In a sofa testing machine, a fence between the sofa's rear feet is held to a flat steel deck by two of these pieces. They let it be set nearer or farther.

- Datum: midway between two M10 screws, 100 mm apart along the direction of adjustment, with 20 mm washers.
- At mid setting, the fence's face stands 150 mm from the datum. The fence is two 25 mm square steel tubes, welded side by side and lying on the deck; the nearer one is fixed to this piece for good.
- Adjustment: 75 mm each way, without taking the screws out.
- Load: 300 N along the adjustment, repeated up to 25 times a minute.
- The deck's edge is 315 mm from the datum, on the side away from the fence.
- Indoors, often handled. 60 a year.

One straight slot does the whole job. Two M10 screws 100 apart, moving 75 each way, need 100 + 150 + 10 = 260 of slot. It is 11 wide, for free movement. With 20 of solid metal beyond each end, the bar is 300 long, and its end meets the fence's face at 150.

Laser cutting makes outline and slot in one pass from 10 mm S235, which welds readily to the fence tube. The bar is 60 wide, so 49 x 10 remains beside the slot and 300 N gives only 0.6 MPa. The screws hold by friction under their washers.

With the fence's face drawn in to 75 from the datum, the tail reaches 225 on the other side, inside the deck's edge. Zinc plating after welding suits a piece that is slid about and would lose its paint.

The part in build123d (millimetres):

```python
"""Stop bar."""

from build123d import *

CLEAR = {4: 4.5, 5: 5.5, 6: 6.6, 8: 9, 10: 11, 12: 13.5}
STOP_BAR_L = 300
STOP_BAR_W = 60
STOP_BAR_T = 10
STOP_SCREW_PITCH = 100
FENCE_TRAVEL = 75

with BuildPart() as part:
    with BuildSketch():
        Rectangle(STOP_BAR_L, STOP_BAR_W)
        SlotOverall(STOP_SCREW_PITCH + 2 * FENCE_TRAVEL + 10, CLEAR[10], mode=Mode.SUBTRACT)
    extrude(amount=STOP_BAR_T)

result = part.part
```
